A drone's payload rail could slide backward out of its front hanger. Design the piece that prevents it, at the rail's front end.

The rail is an aluminium tube, 10 mm outside and 8 mm inside, open and sawn square. Its end is level with the face of the hanger's rubber lining, whose flange is 15 mm across with a 9.5 mm hole. The lining sits in a 13 mm bore through the aluminium hanger. Behind the hanger a clamp on the rail already stops it going forward. The piece is added last, from the front, after the rail has been pushed through, and it isn't meant to come off again in service.

In a hard landing the battery and camera drag on each rail with about 46 N lengthwise. People carry the drone by hand near this point. 100 a year.

It has to go on from the front after the rail is in place, so a headed plug bonded into the tube is the simplest answer. PA12 printed in powder bonds well, cannot gall the bore and needs no mould at this number.

The plug is 7.7 mm in an 8 mm bore, which leaves 0.15 mm all round for epoxy, and it is 14 mm long. That is about 340 mm² of bond, so 46 N is 0.14 MPa. A 0.5 mm chamfer on the tip starts it in the tube and keeps it from scraping off the adhesive.

The head is 15 mm across, the same as the rubber flange, so it presses on the whole of it. The rubber's own hole would stretch, but the head cannot pull through the hanger's 13 mm bore, which it overlaps by 1 mm all round. It is 3 mm thick. The outer edge is rounded to 1.5 mm for the hands that will meet it.

The model, in OpenSCAD:

```openscad
// Rail stop. Bonded into a rail's nose: the front hanger is trapped between it and the gimbal's clamp.

$fn = 96;

LEAD_IN = 0.5;
PRINT_PLAY = 0.3;
RAIL_D = 10;
RAIL_WALL = 1;
RAIL_STOP_D = 15;
RAIL_STOP_T = 3;
RAIL_STOP_L = 14;
RAIL_STOP_R = 1.5;  // rounding of the head's outer edge

// Points of an arc about c, from angle a to angle b.
function arc(c, radius, a, b, steps = $fn / 4) =
    [for (i = [0 : steps]) let (t = a + (b - a) * i / steps) c + radius * [cos(t), sin(t)]];

r = (RAIL_D - PRINT_PLAY) / 2 - RAIL_WALL;

module stop() {
    rotate_extrude()
        polygon(concat(
            [
                [0, -RAIL_STOP_L],
                [r - LEAD_IN, -RAIL_STOP_L],
                [r, LEAD_IN - RAIL_STOP_L],
                [r, 0],
                [RAIL_STOP_D / 2, 0]
            ],
            arc([RAIL_STOP_D / 2 - RAIL_STOP_R, RAIL_STOP_T - RAIL_STOP_R], RAIL_STOP_R, 0, 90),
            [[0, RAIL_STOP_T]]
        ));
}

stop();
```
